Each drive housing of a motion platform is an 80° sector between radii 15 and 157 mm, and needs a top that ties its parts together. Positions are radius in mm and angle each side of the middle. Rods at 132/20° move ±9 mm through the top, drifting up to 0.6 mm inward, with fittings reaching 8 mm from their axes. Leaf springs 33 mm wide run inward below them; between radii 86 and 145 they can rise 7.8 mm above the top's underside. M4 threads wait below at 23/20°, 30.5/10°, 30.5/30°, 124/3°, 124/37°, 151.5/6.5°, 151.5/33.5° and 151.5/36.7°, and dowel seats of 3 mm at 124.1/30.5°. Heat sinks (M2.5, 35 and 119 mm along each flank from the platform's axis) and vents (M2, at 137.6 mm) screw to the flanks 5.5 mm above the underside, a transport lock to top (M4 at 141/0°) and rim (M3 at 0°, 5 mm above the underside), and a 1 mm V-shaped plate lies in the top, its arms running out at 45° to the middle from corners at 75.4/0° and 96.6/0°, before rounding. Each drive reacts with 46 N. 180 a year.

The springs' travel sets the thickness. I mill two wells 8.5 mm deep from below, 0.7 mm more than the springs can rise, into a 12 mm plate. That leaves 3.5 mm of metal, and 2.3 mm where the 1.2 mm recess for the V-shaped plate crosses a well. These thin areas carry no screws.

6061 suits a plate that is mostly pockets and holes, and 180 a year can be milled from stock without a casting pattern. The sixteen M4 heads sit 4.5 mm deep, so they lie 0.5 mm under the surface with 7.5 mm of plate below them.

The rod holes are 17.5 mm across, which leaves 0.75 mm round the widest fitting, and still 0.1 mm when the rod has drifted inward. Two dowels are pressed into the underside. The flanks are tapped for sinks and vents, and an M4 hole in the top and an M3 hole in the rim take the transport lock.

The model, in build123d:

```python
"""Lid."""

import math
from build123d import *

PITCH = {1.6: 0.35, 2: 0.4, 2.5: 0.45, 3: 0.5, 4: 0.7, 5: 0.8, 12: 1}
CLEARANCE = {1.6: 1.8, 2: 2.4, 2.5: 2.9, 3: 3.4, 4: 4.5, 5: 5.5, 6: 6.6}
COUNTERBORE = {1.6: 3.3, 2: 4.2, 2.5: 5.5, 3: 6, 4: 7.5, 5: 9.5}
POINT = 0.3  # height of a 118 degree drill point, in diameters
LEAD_IN = 0.3
PRESS = -0.02
PIN_D, PIN_L = 3, 8  # the dowels in a housing, half in each piece
DRIVE_ANGLE = 20  # each side of a housing's middle; also half a drive's sector
ROD_R = 132
BASE_T = 29
HUB_R = 157
M3_DEPTH = 7
FLANK_ANGLE = 2 * DRIVE_ANGLE
FLANK_SET = 0.5  # the flanks lie this far inside their radial planes
TIP_R = 15
CORNER_S, CORNER_IN = 151, 5  # the corner facet: where it leaves the flank, and how far in it meets the arc
FLOOR_T, WALL_H, LID_T, LID_CHAMFER = 9, 90, 12, 1
WALL_R = 146
LID_SEAT = 4.5
LID_TIP_SCREWS = [(23, 20), (30.5, 10), (30.5, 30)]  # radius and angle, each side
LID_WALL_SCREWS = [(151.5, 6.5), (151.5, 33.5), (151.5, 36.7)]
STACK_R, STACK_ANGLE = 124, 17  # the screws that hold a drive, each side of it
ROD_HOLE_D = 17.5
LOCK_HOLE_X, LOCK_SINK, RIM_HOLE_Z, RIM_DEPTH = 141, 5.5, 5, 5.5  # M4 and M3, for the transport lock
INLAY_TIPS = (75, 97)
INLAY_DEPTH = 1.2
INLAY_FILLET = 3
WELL_X, WELL_END, WELL_W, WELL_FILLET, WELL_DEPTH = -46, 14, 36, 3.5, 8.5  # room in floor and lid for the leaves' travel
SINK_M = 2.5
SINK_DEPTH = 6.5
FLANK_S = 77
FLANK_FINS = 23
FLANK_PITCH = 4.2
EDGE_FINS, EDGE_ZS = (1, 21), (34, 133.5)  # screws into floor and lid
VENT_S = 137.6
VENT_M = 2
MOVER_T, AIR_GAP = 13, 0.9
COIL_T = 11
LINER_T = 0.1
YOKE_T = 8
YOKE_PIN_X = -10


def polar(radius, angle):
    return radius * math.cos(math.radians(angle)), radius * math.sin(math.radians(angle))


def turned(point, angle):
    x, y = polar(1, angle)
    return (point[0] * x - point[1] * y, point[0] * y + point[1] * x, *point[2:])


def both_sides(rows):
    return [polar(radius, side * angle) for radius, angle in rows for side in (1, -1)]


def mouth(at, out):
    """The place of a hole or screw: its z axis points out of the metal."""
    return Location(Plane(origin=at, z_dir=out))


def on_top(points, z):
    return [Pos(x, y, z) for x, y in points]


def underneath(points, z=0):
    return [Pos(x, y, z) * Rot(180, 0, 0) for x, y in points]


def on_flank(s, z, side, angle=FLANK_ANGLE, axis_x=0):
    """A hole's mouth in a flank, s from the robot's axis."""
    x, y = turned((s, -side * FLANK_SET), side * angle)
    return mouth((x + axis_x, y, z), turned((0, side, 0), side * angle))


def fin_s(fin):
    return FLANK_S + (fin - (FLANK_FINS - 1) / 2) * FLANK_PITCH


SIDES = (1, -1)
WALL_Z = BASE_T + FLOOR_T
LID_Z = WALL_Z + WALL_H
COIL_Y = MOVER_T / 2 + AIR_GAP
YOKE_Y = COIL_Y + COIL_T + LINER_T
YOKE_MID = YOKE_Y + YOKE_T / 2
ROD_HOLES = both_sides([(ROD_R, DRIVE_ANGLE)])
STACK_HOLES = [polar(STACK_R, a * DRIVE_ANGLE + b * STACK_ANGLE) for a in SIDES for b in SIDES]
LID_HOLES = both_sides(LID_TIP_SCREWS + LID_WALL_SCREWS) + STACK_HOLES
LID_PINS = [turned((ROD_R + YOKE_PIN_X, side * YOKE_MID), side * DRIVE_ANGLE) for side in SIDES]
RIM_MOUTH = mouth((HUB_R, 0, RIM_HOLE_Z), (1, 0, 0))


def edge_mouths(z, plate_z):
    """The sinks' and the vents' screw holes in the flanks of a floor or lid."""
    return [[on_flank(s, z - plate_z, side) for side in SIDES for s in row] for row in ([fin_s(fin) for fin in EDGE_FINS], [VENT_S])]


class SteppedHole(BasePartObject):
    """A round hole by its rows of diameter and depth, at each current location."""

    def __init__(self, *rows):
        corners = [(0, 0, -rows[0][1]), *((d / 2, 0, -depth) for d, depth in rows)] + [(0, 0, -rows[-1][1])] * bool(rows[-1][0])
        super().__init__(part=Solid.revolve(Face(Wire.make_polygon(corners)), 360, Axis.Z), mode=Mode.SUBTRACT)


def tap_drill(m):
    return round(m - PITCH[m], 2)


def drill_depth(m, depth):
    return depth + 2 * PITCH[m]


def tapped_hole(m, depth, sink=None, above=0):
    sink, core, end = sink or m + PITCH[m], tap_drill(m), drill_depth(m, depth)
    start = [(m, -above)] if above else [(sink, 0), (m, (sink - m) / 2)]
    SteppedHole(*start, (m, depth), (core, depth), (core, end), (0, end + POINT * core))


def counterbored_hole(m, seat, through, above=0):
    SteppedHole((COUNTERBORE[m], -above), (COUNTERBORE[m], seat), (CLEARANCE[m], seat), (CLEARANCE[m], through))


def pin_hole(d, depth):
    """Reamed, in a drilled hole that runs on a little."""
    drill = round(d - 0.2, 1)
    SteppedHole((d + 2 * LEAD_IN, 0), (d, LEAD_IN), (d, depth), (drill, depth), (drill, depth + 0.6), (0, depth + 0.6 + POINT * drill))


def sector(inner, outer):
    """A housing's plan between two radii."""
    reach = 2 * HUB_R
    corner = [(CORNER_S + k * (math.sqrt(HUB_R**2 - (CORNER_IN + FLANK_SET) ** 2) - CORNER_S), -FLANK_SET - k * CORNER_IN) for k in (0, 4)]
    half = [turned(p, FLANK_ANGLE) for p in corner]
    with BuildSketch() as outline:
        Polygon((FLANK_SET / math.sin(math.radians(FLANK_ANGLE)), 0), *((x, -y) for x, y in half), (reach, 0), *half[::-1], align=None)
        Circle(outer, mode=Mode.INTERSECT)
        Circle(inner, mode=Mode.SUBTRACT)
    return outline.sketch


def chevron(play):
    """The V of a lid's inlay, running on past the rim."""
    (near, far), shift, arm = INLAY_TIPS, play * math.sqrt(2), HUB_R / 2
    near, far = near + shift, far - shift
    with BuildSketch() as outline:
        Polygon((near, 0), (near + arm, -arm), (far + arm, -arm), (far, 0), (far + arm, arm), (near + arm, arm), align=None)
        fillet([v for v in outline.vertices() if abs(v.Y) < 1], INLAY_FILLET)
    return outline.sketch


def leaf_wells():
    with BuildSketch() as outline:
        with Locations(*[Rot(0, 0, side * DRIVE_ANGLE) * Pos(ROD_R + WELL_X, 0) for side in SIDES]):
            RectangleRounded(WELL_END - WELL_X, WELL_W, WELL_FILLET, align=(Align.MIN, Align.CENTER))
    return outline.sketch


with BuildPart() as lid:
    extrude(sector(TIP_R, HUB_R), LID_T)
    chamfer(lid.edges().group_by(Axis.Z)[-1].filter_by(GeomType.CIRCLE).filter_by(lambda e: e.radius > WALL_R), LID_CHAMFER)
    extrude(Pos(0, 0, LID_T - INLAY_DEPTH) * chevron(0), INLAY_DEPTH, dir=(0, 0, 1), mode=Mode.SUBTRACT)
    extrude(leaf_wells(), WELL_DEPTH, dir=(0, 0, 1), mode=Mode.SUBTRACT)
    with Locations(*on_top(ROD_HOLES, LID_T)):
        Hole(ROD_HOLE_D / 2)
    with Locations(*underneath(LID_PINS)):
        pin_hole(PIN_D + PRESS, PIN_L / 2)
    with Locations(*on_top(LID_HOLES, LID_T)):
        counterbored_hole(4, LID_SEAT, LID_T)
    with Locations((LOCK_HOLE_X, 0, LID_T)):
        tapped_hole(4, M3_DEPTH, LOCK_SINK)
    with Locations(RIM_MOUTH):
        tapped_hole(3, RIM_DEPTH, above=1)
    sink_mouths, vent_mouths = edge_mouths(EDGE_ZS[1], LID_Z)
    with Locations(*sink_mouths):
        tapped_hole(SINK_M, SINK_DEPTH)
    with Locations(*vent_mouths):
        tapped_hole(VENT_M, SINK_DEPTH)

result = lid.part
```
